- Job: close the encoder room at the back of a servo motor, against dust and dripping water, and come off for service.
- Datum: the motor's flat rear face, on the shaft axis; y up.
- That face is a wall about 3 wide, and at least 5 along the top. Its outline is 87.4 wide from y = -43.7 to 19.8, and 72.4 wide from there to 45.7; the lower corners are cut back to 27.9 from both centre lines.
- Four blind M3 threads at (±32.7, 32) and (±24.4, -40.2).
- A turning screw head on the axis, 7 across, stands 2.9 out of the face. The encoder round it, 50 across, stands 0.6 out.
- A flat rubber gasket, 1.0 thick, to be squeezed to 0.8.
- The cover must touch bare metal, for earthing.
- 10,000 a year.

A flat plate would hit the turning screw, and a gasket squeezed between two flat faces would keep the cover off the metal. Both ask for a shaped piece. I die cast it in A380, to size, with holes and recess cored, so that nothing is machined.

The plate is 3.1 thick. A recess 0.8 deep takes the gasket, and the 1 mm rim round it seats on the motor's face. The rim, kept free of paint, sets the squeeze and makes the earth contact.

In the middle, outside and inside both rise by 2.8, so the wall stays 2.3 over recess and dome alike. The room inside is then 3.6 high, and leaves 0.7 over the screw head.

The screw holes taper from 3.8 in the recess to 3.6 outside, which lets the core pins draw.

The part in CadQuery (millimetres):

```python
"""Rear cover."""

import math
import cadquery as cq

DRAFT = 1.5  # degrees; the cover's sides have twice as much
LONG_DRAFT = 1  # degrees, on the outside of the motor's rear end
HOUSING, RELIEF, RELIEF_R, EDGE_R = 88.6, 28.5, 7.5, 2
SHIELD_L, PAD_HALF, PAD_TOP, LEDGE, LEDGE_FALL, NECK_R = 35.8, 36.8, 45.7, 28.4, 8.6, 3
COVER_T, COVER_H, COVER_DOME_D, COVER_HOLLOW_D, COVER_HOLE, COVER_RIM = 3.1, 5.9, 81, 76, 3.6, 1
COVER_SCREWS = [(x * side, y) for x, y in ((32.7, 32), (24.4, -40.2)) for side in (1, -1)]
GASKET_FITTED = 0.8


def lean(length, angle):
    return length * math.tan(math.radians(angle))


def outline(points):
    """A closed outline through (x, y) or (x, y, corner radius)."""
    corners = [p[:2] for p in points]
    shape = cq.Sketch().polygon(corners + corners[:1])
    for x, y, radius in (p for p in points if len(p) == 3 and p[2]):
        shape = shape.vertices(cq.selectors.NearestToPointSelector((x, y, 0))).fillet(radius).reset()
    return shape


def half_section(*points):
    """The section of a round piece through (radius, z)."""
    return cq.Workplane("XZ").placeSketch(outline(points))


def shield_outline(z, top=PAD_TOP):
    """The outline of the motor's rear end, whose rear face is at z = SHIELD_L: all sides but the top have draft, and the steps beside the narrower upper part fall toward the rear."""
    draft, ledge = lean(z, LONG_DRAFT), LEDGE - LEDGE_FALL * z / SHIELD_L
    half, relief, pad = HOUSING / 2 - draft, RELIEF - draft, PAD_HALF - draft
    side = [(relief, -half, EDGE_R), (relief, -relief, RELIEF_R), (half, -relief, EDGE_R), (half, ledge, NECK_R), (pad, ledge, NECK_R), (pad, top, 0)]
    return side + [(-x, y, r) for x, y, r in reversed(side)]


def cover_outline(inset=0):
    return [(x - math.copysign(inset, x), y - math.copysign(inset, y), r or 1.5) for x, y, r in shield_outline(SHIELD_L)]


def inside_cover_rim(inset):
    return outline(cover_outline()).wires().offset(-inset, mode="i").reset()


rise = COVER_H - COVER_T
plate = (
    cq.Workplane("XY")
    .placeSketch(*[outline(cover_outline(lean(z, 2 * DRAFT))).moved(cq.Location(cq.Vector(0, 0, z))) for z in (0, COVER_T)])
    .loft(ruled=True)
)
dome = half_section(
    (0, COVER_T), (COVER_DOME_D / 2, COVER_T), (COVER_DOME_D / 2 - rise, COVER_H, 3), (0, COVER_H)
).revolve(360, (0, 0, 0), (0, 1, 0))
recess = cq.Workplane("XY").placeSketch(inside_cover_rim(COVER_RIM)).extrude(GASKET_FITTED)  # recess for the gasket
hollow = half_section(
    (0, GASKET_FITTED),
    (COVER_HOLLOW_D / 2, GASKET_FITTED),
    (COVER_HOLLOW_D / 2 - rise, GASKET_FITTED + rise, 1.5),
    (0, GASKET_FITTED + rise),
).revolve(360, (0, 0, 0), (0, 1, 0))
screw_hole = cq.Solid.makeCone(COVER_HOLE / 2 + 0.15, COVER_HOLE / 2, COVER_T)
screw_holes = cq.Workplane("XY").pushPoints(COVER_SCREWS).eachpoint(lambda loc: screw_hole.moved(loc))

result = plate.union(dome).cut(recess).cut(hollow).cut(screw_holes)
```
